The shoulder of a robot arm has a cast stop lug at each end of its swing, and each needs a cushion. One cushion should fit both places, so 400 are needed a year.

Radii are from the shoulder axis. The front lug offers a flat face from 191 to 258 mm, 36 wide, the rear one from 186 to 254, 40 wide. The arm's stop block lands on the front face between radii 200 and 243, and on the rear one between 187 and 250. At the end of the working range, block and lug faces are still 6° apart. Contact should begin 2° to 4° later.

Normal contact is a slow touch during setting-up. If the drive pushes at its peak, with the arm's weight behind it, about 167 kN arrives at the front. The iron must hold that; the cushion may be spoilt. It sits in the open, in workshop dust.

A plain pad does this: 60 x 34 mm, with 3 mm corners, glued to the lug. At 60 long it stays inside the shorter, 67 mm face and covers nearly all of the rear block's landing. Its middle goes at radius 226 on the front lug, which keeps it 5 mm off the edge of the shoulder casting, and at 220 on the rear one. At 34 wide it keeps 1 mm back from each edge of the narrower lug, so the edge of the glue isn't exposed to knocks.

Thickness sets where the arm stops. The 6° gap is about 23 mm at the middle of the landing. A 12 mm pad fills half of it, so the block touches about 3° past the range.

Natural rubber suits a pad that waits for years and must still spring back, though oil swells it and it should be looked at during service. It isn't meant to carry 167 kN: over the front landing that is more than 100 MPa, so the pad flattens and the iron behind it takes the load. The outline is cut by laser from sheet, without a mould.

The model, in FreeCAD:

```python
"""J2 buffer: the cushion for the stops of J2, the shoulder axis.

The origin is the middle of the glued face, not the shoulder axis; x runs along the radius and z out of the lug.
"""

import FreeCAD as App
import Part
from FreeCAD import Vector

BUFFER_T = 12                                       # rubber buffers of the J2 stops
CHEEK_R = 182                                       # the shoulder casting's round part; at the front lug its edge runs out to 191
STOP_LUG_R = 258
STOP_LUG_Y = (100, 136)


def oblong(w, h, r, t):
    block = Part.makeBox(w, h, t, Vector(-w / 2, -h / 2, 0))
    corners = [e for e in block.Edges if abs(e.CenterOfMass.z - t / 2) < 1e-6]
    return block.makeFillet(r, corners)


result = oblong(STOP_LUG_R - CHEEK_R - 16, STOP_LUG_Y[1] - STOP_LUG_Y[0] - 2, 3, BUFFER_T)
Part.show(result)
```
